Please design a recessed finger pull that fits from the front, without tools or loose parts. Six go on each fume hood, 3,600 a year: one in each cabinet door and two in each side of the hood. The side ones only steady the hood while it is positioned; its weight is taken from below.

Every pull sits in an 82.4 x 27.4 mm hole in 1.2 mm steel with about 0.08 mm of powder coat on each face. The hole's raw edge must be covered. In the doors there is 16.8 mm of depth from the front face of the sheet to the lining behind, and at least 40 mm from the hole's centre to the door's edge. A door takes up to 20 N to open against its hinge springs, and fingertips need something to hook behind. It will be wiped with detergent, thinned bleach and ethanol.

With so little depth a straight pocket gives fingers nothing to pull on. So the pocket leans 40 degrees under its rim: the floor ends about 11 mm behind the edge of the opening, while the whole pull reaches only 14 mm behind the sheet's front face.

At 3,600 a year it is moulded in ABS with 1.5 mm walls. The mould opens along the lean, so the hollow needs no slide. The slits and barbs do need one at each end, drawn out lengthwise, because the rim shuts them in from above, and the pocket's lower end or the barb itself from below. The rim's long edges are bevelled at 42 degrees to release along the lean.

The rim is 90 x 35 and covers the hole all round. At each end of the pocket two slits free an arm with a barb. Across the rim's width the slits measure 1.6 mm and the arm 10 mm; square to the lean that is 1.2 and 7.7 mm. The barb stands 0.6 mm past the hole's edge. The arm is about 13 mm long, so snapping in strains it by 1.5 x 1.5 x 0.6/13² = 0.8%, which ABS takes easily. The barbs catch 1.55 mm under the rim: 1.2 of steel, 0.16 of coat and a little play.

The part in CadQuery (millimetres):

```python
"""Pull."""

import cadquery as cq
from math import radians, tan

T = 1.2  # the steel sheet that the pull sits in
CATCH = T + 0.35  # barbs catch this far under their flange, behind the sheet and its two coats
PULL_L = 90
PULL_W = 35
PULL_RIM = 4
PULL_DEEP = 14
PULL_WALL = 1.5
HOOK, ARM_W, SLIT = 40, 10, 1.6  # the pocket leans under its rim by this angle


def rounded(length, width, radius):
    """A rectangle with rounded corners."""
    return cq.Sketch().rect(length, width).vertices().fillet(radius)


def pull_pocket(top, bottom, wall=0):
    """The leaning body of a pull between two heights or, less its wall, the hollow."""
    sections = [
        rounded(
            PULL_L - 2 * (PULL_RIM + wall) + z / 20,
            PULL_W - 2 * PULL_RIM - 1 - 2.6 * wall + z / 20,
            3.5 - wall,
        ).moved(cq.Location(cq.Vector(0, -(z + T / 2) * tan(radians(HOOK)), z)))
        for z in (top, bottom)
    ]
    return cq.Workplane("XY").placeSketch(*sections).loft()


def pull_band(width, top, bottom):
    """A strip that leans with the pocket, through both its end walls."""
    points = [
        (s * width / 2 - (z + T / 2) * tan(radians(HOOK)), z)
        for s, z in ((-1, top), (-1, bottom), (1, bottom), (1, top))
    ]
    return cq.Workplane("YZ").polyline(points).close().extrude(PULL_L, both=True)


end, floor = PULL_L / 2 - PULL_RIM, PULL_WALL - PULL_DEEP

rim = (
    cq.Workplane("XY")
    .placeSketch(
        rounded(PULL_L, PULL_W, 2),
        rounded(PULL_L - 0.1, PULL_W - 2 * PULL_WALL * tan(radians(HOOK + 2)), 2).moved(
            cq.Location(cq.Vector(0, 0, PULL_WALL))
        ),
    )
    .loft()
)

# barbs on slit arms snap behind the sheet
barbs = (
    cq.Workplane("XZ", origin=(0, -1, 0))
    .polyline(
        [
            (-end + 0.2, -5),
            (end - 0.2, -5),
            (end + 0.8, -CATCH - 0.5),
            (end + 0.8, -CATCH),
            (-end - 0.8, -CATCH),
            (-end - 0.8, -CATCH - 0.5),
        ]
    )
    .close()
    .extrude(-6)
)

slits = pull_band(ARM_W + 2 * SLIT, 0, floor + 1).cut(pull_band(ARM_W, -CATCH, floor))

result = (
    rim.union(pull_pocket(0, -PULL_DEEP))
    .union(barbs)
    .cut(slits)
    .cut(pull_pocket(PULL_WALL, floor, PULL_WALL))
)
```
